- Moving part of a finger-operated air valve that sets how fast a pipette fills or empties, from single drops to full speed.
- Datum: the valve block's face, at rest; inward is positive.
- A plastic stem holds it in a 3.44 mm bore, from -14.5 to -8.5 mm, and pushes it 5.5 mm inward.
- Block: a mouth 5.0 mm wide narrows to a 3.8 mm bore at 2 mm, which ends at 8.35 mm. Then comes a 2.7 mm hole, and an O-ring 2 x 1 mm fixed in a 3.8 mm gland, centred at 10 mm. The pump's port, up to 1.3 mm wide, enters the bore's side at 7.6 mm. A V groove in the bore's wall, 0.27 mm deep at 2 mm and running out at 5.6 mm, bleeds the pump.
- At rest the fixed ring must shut the pipette line, while the mouth stays open to room air. Pressed, a second such ring, on this part, closes the bore but for the bleed groove, and at full travel that too.
- The line opens gradually from 1.7 to 4.5 mm of travel, then wide.
- Air moved in the shut line shifts the liquid, so keep it small.
- Air, 0.2 bar, greased rings. 40,000 a year.

The flow depends on small steps and smooth faces under two O-rings, so I turn the spindle from free-cutting brass and mill one notch last. It is 26 mm long.

The fixed ring grips a needle of 2.2 mm, squeezed by 20%. A spindle that filled the 3.8 mm bore would move 11.3 mm² x 1.7 mm = 19 µl in the shut line; the needle moves 3.8 mm² x 1.7 mm = 6.5 µl.

A V notch runs out along the needle. As it passes under the ring the opening grows from nothing, which gives the finger its control over drops. Behind it a waist of 1.3 mm opens about 1.2 mm² round the metal. A ramp 1.3 mm long leads the ring back on to the full needle on release.

The second ring sits in a groove 2.1 mm across, centred 0.3 mm inside the mouth at rest. There it touches nothing and air passes. In the 3.8 mm bore it is squeezed by 15%.

The outer end is 3.5 mm across, a press fit of 0.06 mm in the stem.

The model, in FreeCAD:

```python
"""Valve spindle. z runs inward; the valve block's face, at rest, is at z = FACE_Z = 24.5 mm."""

import math
import FreeCAD as App
import Part
from FreeCAD import Vector

TRAVEL = 5.5
STEM_L = 19
FACE_Z = STEM_L + TRAVEL
SPINDLE_R, SPINDLE_Z, SPINDLE_END, WAIST_R, WAIST_L, LAND = 1.75, 10, FACE_Z + 11.5, 0.65, 0.9, 0.6  # the waist thickens toward its root
VENT_RING = FACE_Z + 0.3
GROOVE_R = 1.05
NEEDLE_R = 1.1
GROOVE_W = 1.3
WAIST_END, NOTCH_END, RAMP_L, NEEDLE_CONE = FACE_Z + 4.8, FACE_Z + 8.6, 1.3, 0.8  # the needle's V notch opens from 0 to 0.1 mm2 between 1.7 and 4.5 of travel, then its waist


def turned(*points):
    """A round body about z from (radius, height) points."""
    corners = [Vector(r, 0, z) for r, z in points]
    profile = Part.Face(Part.makePolygon(corners + corners[:1]))
    return profile.revolve(Vector(0, 0, 0), Vector(0, 0, 1), 360)


def notch(radius, z, depth, end):
    """A V notch of 90 degrees in a round face, so deep at z (negative: toward the axis), which runs out at end."""
    y = radius + depth - math.copysign(0.5, depth)
    corners = [Vector(0.5, y, z), Vector(0, y + 0.5, z), Vector(-0.5, y, z), Vector(0, y - 0.5, z)]
    profile = Part.Face(Part.makePolygon(corners + corners[:1]))
    return profile.extrude(Vector(0, -depth, end - z) * 1.1)


def spindle_outline():
    """(radius, z) from the pressed end to the tip: the vent ring's groove, the waist, the needle."""
    a, b = VENT_RING - GROOVE_W / 2, VENT_RING + GROOVE_W / 2
    return [(SPINDLE_R - 0.2, SPINDLE_Z), (SPINDLE_R, SPINDLE_Z + 0.4), (SPINDLE_R, a), (GROOVE_R, a), (GROOVE_R, b), (SPINDLE_R, b), (SPINDLE_R, b + LAND), (NEEDLE_R, b + LAND),
            (WAIST_R, WAIST_END - WAIST_L), (WAIST_R, WAIST_END), (NEEDLE_R, WAIST_END + RAMP_L), (NEEDLE_R, SPINDLE_END - NEEDLE_CONE), (WAIST_R, SPINDLE_END)]


spindle = turned((0, SPINDLE_Z), *spindle_outline(), (0, SPINDLE_END))
result = spindle.cut(notch(NEEDLE_R, WAIST_END, WAIST_R + 0.02 - NEEDLE_R, NOTCH_END))
Part.show(result)
```
